- Needed: 40 a year, two in each walking robot, one for either leg.
- Job: the rear half of the thigh's frame. It hangs from the hip's roll pivot and carries the drive that works that pivot through a crank and rod.
- Datum: the roll axis, which runs fore and aft (y back, z down the thigh negative). The front face lies at y = 53.
- Pivot: an 8 mm hardened pin at z = 0. The hip's pitch drive, 112 mm across, starts 20 mm inboard of it. The heads of that drive's bolts start at 15 mm, and reach y = 54 as the hip pitches.
- Roll drive: axis at z = -125, 112 mm flange on the front face, 85 mm pilot, six M5 bolts on a 100 mm circle.
- Cross pieces that butt on the front face: a 12 mm bar 14 mm outboard, z = -31 to -68; a 10 mm web in the middle, z = -184 to -247; a 12 mm bridge at z = -260 to -272.
- Cover: held from behind at z = -214 and -251.
- Load: 160 N·m peak. The rod pulls with up to 4.9 kN, about 98 mm in front of the plate.

Everything meets one flat face, so this is an 8 mm plate of 7075-T6, milled in outline.

At the top it narrows to 22 mm to pass the pitch drive. A 10 mm reamed hole there takes a bush for the pin and leaves 6 mm of metal each side. The bush goes in from the front, where its flange lies. A sharp edge there would scrape the bush and could hold its flange off the face, and the hole's 0.4 mm chamfer at the rear helps with neither. So the front edge has a chamfer of 1 mm, which leads the bush in and clears the root of its flange. At the face it leaves 5 mm of metal each side, and a ring 1.5 mm wide under the 15 mm flange. Round the roll drive it widens to 108 mm, which leaves 11.5 mm beside the 85 mm bore, less a 3.4 mm hole for the tip of a drive's screw. The drive's M5 threads use the full 8 mm.

The outboard bar changes sides between the legs. I drill its holes on both sides, so one plate serves either leg. Dowel holes at bar and bridge take the shear. The bridge's screws and the web's lower two sit in counterbores 4 mm deep, which sink their heads flush.

The rod's pull lies far in front of the plate and bends it. Bar, web and front plate share that moment; a load test to the peak has to confirm it.

The model, in build123d:

```python
"""Rear thigh plate."""

import math
from collections import namedtuple
from build123d import *

THIGH = 425
FAR = 500  # beyond any link
X, Y, Z = Vector(1, 0, 0), Vector(0, 1, 0), Vector(0, 0, 1)
FRONT_VIEW = Plane(origin=(0, 0, 0), x_dir=X, z_dir=-Y)  # outlines in x and z


def rounded(*corners):
    """A polygon through corners (u, v) or (u, v, radius)."""
    ends = []
    for a, b, c in zip(corners[-1:] + corners[:-1], corners, corners[1:] + corners[:1]):
        tip, r = Vector(*b[:2]), b[2] if len(b) > 2 else 0
        back, on = (Vector(*a[:2]) - tip).normalized(), (Vector(*c[:2]) - tip).normalized()
        half = math.radians(back.get_angle(on)) / 2
        leg = r / math.tan(half)
        ends.append((tip + back * leg, r and tip + (back + on).normalized() * (r / math.sin(half) - r), tip + on * leg))
    edges = []
    for (first, middle, last), following in zip(ends, ends[1:] + ends[:1]):
        if isinstance(middle, Vector):
            edges.append(Edge.make_three_point_arc(first, middle, last))
        if (following[0] - last).length > 1e-6:
            edges.append(Edge.make_line(last, following[0]))
    return Face(Wire(edges))


def both_sides(*half):
    """The corners of a symmetric outline, from those of its half at +u."""
    return (*half, *((-u, *rest) for u, *rest in half[::-1] if u))


def slab(view, face, low=-FAR, high=FAR):
    """An outline of one view, drawn out from low to high along the axis that the view hides."""
    way = Y if view is FRONT_VIEW else view.z_dir
    return Solid.extrude(Pos(way * low) * (view * face), way * (high - low))


def seat(at, z, x=None):
    """A place whose z axis points along z."""
    return Location(Plane(origin=at, z_dir=z, x_dir=x or (Y if abs(Vector(z).X) > 0.9 else X)))


def point(place, at=(0, 0, 0)):
    return (place * Pos(at)).position


def way(place, along):
    return point(place, along) - place.position


def circle_of(d, count, first=0):
    return [Vector(d / 2, 0, 0).rotate(Axis.Z, first + 360 * k / count) for k in range(count)]


PITCH = {2: 0.4, 2.5: 0.45, 3: 0.5, 4: 0.7, 5: 0.8, 6: 1.0, 8: 1.25}
CLEARANCE = {2: 2.4, 2.5: 2.9, 3: 3.4, 4: 4.5, 5: 5.5, 6: 6.6}
DRILL_POINT, LEAD_IN = 0.3, 0.4  # of the diameter, for 118 degrees; chamfer of seats and turned edges
Bore = namedtuple("Bore", "kind at along d depth blind", defaults=[False])  # kind: drill, tap, ream, seat (bored) or sink (a counterbore)


def has_lead_in(bore):
    return bore.kind in ("ream", "seat") and bore.d >= 10 or bore.kind == "ream" and bore.blind


def bore_tool(bore):
    """What a hole takes away. A blind one ends in the drill's point, three pitches under a thread."""
    r, deep = bore.d / 2, bore.depth
    mouth = [(r + LEAD_IN, 0), (r, LEAD_IN)] if has_lead_in(bore) else [(r, 0)]
    if not bore.blind:
        end = [(0, deep)]
    elif bore.kind == "tap":
        core, floor = r - PITCH[bore.d] / 2, deep + 3 * PITCH[bore.d]
        end = [(core, deep), (core, floor), (0, floor + 2 * core * DRILL_POINT)]
    else:
        end = [(r - 0.1, deep), (r - 0.1, deep + 0.6), (0, deep + 0.6 + 2 * (r - 0.1) * DRILL_POINT)]
    return seat(bore.at, bore.along) * Solid.revolve(FRONT_VIEW * rounded((0, 0), *mouth, (r, deep), *end), 360, Axis.Z)


def bored(bores):
    return [bore_tool(b) for b in bores]


DOWEL_PLAY = 0.07  # in the piece that goes over a pair of dowels
Core = namedtuple("Core", "name tube liner bore front rear shoulder rotor_bearing tube_bearing washer clip land brake_hub rings board_bore cable_hole")
WIDE = Core("Leg", tube=15, liner=(13.4, 13.9), bore=16, front=(22, 20.5), rear=(24.5, 23.5), shoulder=26.6, rotor_bearing=(25, 32, 4), tube_bearing=(15, 21, 4),
            washer=(28.4, 31.8, 0.25, 4), clip=(1.2, 21, 1.3, 2.8, 4.2), land=1.8, brake_hub=27.6, rings=(29, 21.2), board_bore=16.5, cable_hole=48)
SEAT_PLAY = 0.02  # the ball bearings' outer rings slide in, and all but the rear rotor bearing's are bonded
WAVE_ROOM = 0.6  # the wave washer's fitted height, of 1.5 free
LIP = 0.6
BRAKE_L, BOARD_T = 8.5, 1.6
SOCKET_ROOM = 1
Connector = namedtuple("Connector", "name kind socket nose grip")
LEG_SUPPLY = Connector("Leg driver", "AMASS XT30PW-M socket with XT30U-F plug, 15 A lasting, 30 A peak", (9.2, 10.2, 5.2), (7, 9, 4), (8.6, 10.2, 5))
LEG_BUS, SMALL_PLUG, ARM_PLUG = (Connector(name, f"Molex Pico-Lock 2.00 header with latching crimp housing, {poles} poles of 5 A", (7.7, 2 * poles + 4, 2), (6, 2 * poles + 1.6, 1.2), (2, 2 * poles + 1.6, 1.8))
                                 for name, poles in (("Leg bus", 2), ("Small driver", 4), ("Arm driver", 6)))
INWARD = 0


class Module:
    """The sizes of one joint module."""

    def __init__(self, name, core, pcd, bolt, bolts, tie, tail, bearing, standoff, reducer_l, teeth_w, motor, brake_d, board_pcd, headroom, hub_pcd, hub_bolts, sockets, **others):
        self.name, self.core, self.sockets = name, core, sockets
        self.pcd, self.bolt, self.bolts, self.tie, self.tail = pcd, bolt, bolts, tie, tail
        self.bearing, self.standoff, self.reducer_l, self.teeth_w, self.motor = bearing, standoff, reducer_l, teeth_w, motor
        self.brake_d, self.board_pcd, self.headroom, self.hub_pcd, self.hub_bolts = brake_d, board_pcd, headroom, hub_pcd, hub_bolts
        self.bearing_z = 4
        self.bearing_end = self.bearing_z + self.bearing[2]
        self.reducer_z = self.bearing_end + self.standoff
        self.reducer_end = self.reducer_z + self.reducer_l
        self.ring_z = self.reducer_end - self.teeth_w
        self.input_z = self.reducer_end - self.teeth_w + 0.5
        self.wall_z = self.reducer_end + 0.5
        self.journal_z = self.wall_z + LIP
        self.rotor_seat, self.rotor_width = self.core.rotor_bearing[1] + SEAT_PLAY, self.core.rotor_bearing[2]
        self.groove = (self.input_z - self.core.clip[2], self.input_z)
        self.shaft_z = self.groove[0] - self.core.land
        self.winding_z = self.wall_z + self.rotor_width + 1
        self.stator_d, self.stack, self.winding_l, self.gap_d, self.rotor_bore = self.motor
        self.stack_z = self.winding_z + (self.winding_l - self.stack) / 2
        self.plate_z = self.winding_z + self.winding_l + 1
        self.brake_z = self.plate_z + 3
        self.rear_z = self.brake_z - LIP - WAVE_ROOM - self.rotor_width
        self.back = self.brake_z + 3.5  # the face that sits on its link
        self.shoulder = self.back - self.tie  # the face under the bolts' heads
        self.board_z = self.brake_z + BRAKE_L + 3
        self.shaft_end, self.board_top = self.board_z - 0.7, self.board_z + BOARD_T
        self.length = self.board_top + self.headroom + 1.2
        self.flange_d = self.bearing[0] + 4
        self.seal_d = self.flange_d + 7
        self.bolt_places = circle_of(self.pcd, self.bolts, 180 / self.bolts)
        self.tie_d, self.tie_places = min(self.bolt, 3), circle_of(self.pcd, 2)
        self.hub_places = circle_of(self.hub_pcd, self.hub_bolts, 180 / self.hub_bolts)
        self.dowel_places = circle_of(self.hub_pcd, 2)
        self.board_places = circle_of(self.board_pcd, 2, 90)
        self.slot = self.core.cable_hole if self.core is WIDE else self.sockets[0][0].socket[1] + 2 * SOCKET_ROOM
        self.lead_place = Vector(1.5 - self.brake_d / 2, 0, 0)


LEG = Module("Leg", core=WIDE, od=112, ring_d=110, pcd=100, bolt=5, bolts=6, tie=60, nose=85, tail=85, bearing=(50, 80, 13), rollers=64.3, standoff=2, spacer_d=90,
             cup=81.3, cup_bore=26, reducer_l=22, teeth_w=9, ratio=100, motor=(85, 8, 18, 63, 51), brake_d=76, board_pcd=68, board_d=78, headroom=2.2,
             hub_pcd=38, hub_bolt=5, hub_bolts=6, dowel=(4, 30, 7), spigot=20, wires=(3.6, 2.2), sockets=((LEG_SUPPLY, 16, 16, INWARD), (LEG_BUS, 22, -14, INWARD)),
             rated=70, peak=160, speed=240, motor_nm=1, brake_nm=1.6, driver="Leg driver", grams=(160, 110, 275, 115, 175, 230, 80, 205, 35))


def through(places, kind, d, z0, z1):
    return [Bore(kind, p + Z * z0, Z if z1 > z0 else -Z, d, abs(z1 - z0)) for p in places]


def moved_bores(place, bores):
    return [b._replace(at=point(place, b.at), along=way(place, b.along)) for b in bores]


def mount_bores(m, place, t):
    """In a link of thickness t that carries the module: the cover's pilot, the bolts' threads, and room for the ties' tips."""
    z0, z1 = m.back, m.back + t
    return moved_bores(place, through([Vector()], "seat", m.tail, z0, z1) + through(m.bolt_places, "tap", m.bolt, z0, z1) + through(m.tie_places, "drill", CLEARANCE[m.tie_d], z0, z1))


PIVOT_BUSH = (8, 10, 7.5)
BUSH_LEAD_IN = 1  # chamfer where the bush goes in; it also clears the root of the flange
THIGH_PLATE = (53, 61)
HIP_ROLL_DROP = 125
HIP_ROLL_AT = seat((0, THIGH_PLATE[0] - LEG.back, 0), Y)
HIP_YAW_AT = seat((0, 0, 81), Z)
HIP_YAW_CASE = Pos(0, 0, -THIGH) * HIP_YAW_AT * Rot(0, 0, 90)  # in the thigh


def milled(solids, windows, bores):
    with BuildPart() as piece:
        add(solids)
        if windows:
            add(windows, mode=Mode.SUBTRACT)
        add(bored(bores), mode=Mode.SUBTRACT)
    return piece.part


BRIDGE = (HIP_YAW_CASE.position.Z + LEG.back, HIP_YAW_CASE.position.Z + LEG.back + 12)
PLATE_HALF, BRIDGE_DOWEL = 22, (5, 16)
BRIDGE_SCREWS, BRIDGE_DOWELS = ([(s * x, sum(BRIDGE) / 2) for s in (1, -1)] for x in (7.5, 16.5))
WEB_SCREWS = [(0, z) for z in (-191, -203, -225, -237)]
TIE_X = 14
TIE_Z = (-68, -31)
TIE_SCREWS, TIE_DOWEL_Z = (TIE_Z[0] + 6, TIE_Z[1] - 6), sum(TIE_Z) / 2
THIGH_MOUNTS = ((0, -214), (0, -251))


def thigh_plate(rear):
    """From the roll pivot to the yaw module's bridge; the rear one carries the roll module. The tie's holes are on both sides, for either leg."""
    t, s = THIGH_PLATE[1] - THIGH_PLATE[0], 1 if rear else -1
    belly = [(PLATE_HALF, -52, 20), (54, -95, 40), (54, -155, 40), (PLATE_HALF, -190, 20)] if rear else []
    outline = rounded(*both_sides((11, 12, 10), (11, -23, 10), (PLATE_HALF, -36, 10), *belly, (PLATE_HALF, BRIDGE[0] + 0.3, 2)))  # its neck passes the pitch module
    hole = lambda kind, x, z, d, deep=t: Bore(kind, Vector(x, s * THIGH_PLATE[1], z), Y * -s, d, deep)
    bores = [hole("ream", 0, 0, PIVOT_BUSH[1])] + [hole("ream", *p, BRIDGE_DOWEL[0] + DOWEL_PLAY) for p in BRIDGE_DOWELS + [(x, TIE_DOWEL_Z) for x in (TIE_X, -TIE_X)]]
    bores += [hole("drill", x, z, CLEARANCE[5]) for x in (TIE_X, -TIE_X) for z in TIE_SCREWS] + [hole("drill", *p, CLEARANCE[4]) for p in BRIDGE_SCREWS + WEB_SCREWS]
    bores += [hole("sink", *p, 8, 4) for p in BRIDGE_SCREWS + WEB_SCREWS[2:]]
    if rear:
        bores += mount_bores(LEG, Pos(0, 0, -HIP_ROLL_DROP) * HIP_ROLL_AT, t) + [hole("tap", *p, 3) for p in THIGH_MOUNTS]
    r, c = PIVOT_BUSH[1] / 2, BUSH_LEAD_IN
    lead_in = Solid.make_cone(r + c, r - c, 2 * c, Plane(origin=(0, s * THIGH_PLATE[0], 0), z_dir=Y * s))  # on the face that the flange lies on
    return [slab(FRONT_VIEW, outline, *sorted(s * y for y in THIGH_PLATE))], [lead_in], bores


result = milled(*thigh_plate(True))
```
